A robot vacuum's dust bin has a port in its side through which a dock sucks it empty. This flap covers the port at all other times. Heights are from the bin's underside. The port is 31.3 mm wide, from 2.1 to 15.1 mm up. The flap lies outside it, in a gap of 0.7 mm between bin and well, and must swing outward through the well's mouth, 34.5 wide and 0.5 to 16.7 up. A gasket round it leaves a window 34.5 wide and 20 high. While the robot cleans, up to 9,000 Pa pulls the flap inward, or 3.7 N on the port; a stiff plate, fixed to its inner face and lying in the port, helps it bear that. The dock opens it with 15 kPa. Production takes 200,000 a year.

The flap has to be its own hinge, seal lightly and fit in 0.7 mm, so I cut it from EPDM sheet 0.5 mm thick. That leaves 0.2 mm of freedom between bin and well, and a steel-rule die is all the tooling it needs.

It is 33.3 mm wide and 18.5 high, with 2 mm corners, and hangs from 1 to 19.5 mm above the bin's underside. At the sides and below it laps the port's edge by about 1 mm, which is what seals; the plate in the port takes the bending. The gap to the well's mouth is 0.6 mm at each side and 0.5 below, so it swings through without catching.

Above the port 4.4 mm remain. Glue holds only the top 3 mm, and the strip under it bends as the hinge. No separate pin or spring can fill with dust.

The model, in build123d:

```python
"""Emptying flap, drawn lying flat: y runs up from its lower edge, which hangs 1 mm above the bin's underside, and z runs outward from the bin's wall."""

from build123d import *

DRAFT = 0.6
MOUTH_Y = (24, 58.5)
CUT = Mode.SUBTRACT
ASIDE = Mode.PRIVATE


def rect(x0, x1, y0, y1, r=0, grow=0):
    with BuildSketch() as sketch:
        with Locations(((x0 + x1) / 2, (y0 + y1) / 2)):
            size = abs(x1 - x0) + 2 * grow, abs(y1 - y0) + 2 * grow
            RectangleRounded(*size, r + grow) if r and r + grow > 0 else Rectangle(*size)
    return sketch.sketch


def prism(sketches, start, end, mode=Mode.ADD, on=Plane.XY, draft=DRAFT):
    """Extrudes sketches from one level of a plane to another; the draft narrows them on the way."""
    way = on.z_dir * (end - start)
    solids = [Solid.extrude(on.offset(start) * f, way) for sketch in (sketches if isinstance(sketches, list) else [sketches]) for f in sketch.faces()]
    if draft:
        root = Plane(on.offset(start).origin, z_dir=way)
        solids = [s.draft([f for f in s.faces() if abs(f.normal_at().dot(on.z_dir)) < 0.5], root, draft) for s in solids]
    if mode != ASIDE:
        add(solids, mode=mode)
    return solids[0] if len(solids) == 1 else Compound(solids)


def slab(sketches, start, end, mode=Mode.ADD, on=Plane.XY):
    """A prism without draft."""
    return prism(sketches, start, end, mode, on, 0)


width = MOUTH_Y[1] - MOUTH_Y[0] - 1.2
height = 18.5
thickness = 0.5
border = 0

with BuildPart() as part:
    slab(rect(-width / 2, width / 2, 0, height, 2), 0, thickness)
    if border:
        slab(rect(-width / 2, width / 2, 0, height, 2, -border), 0, thickness, CUT)

result = part.part
```
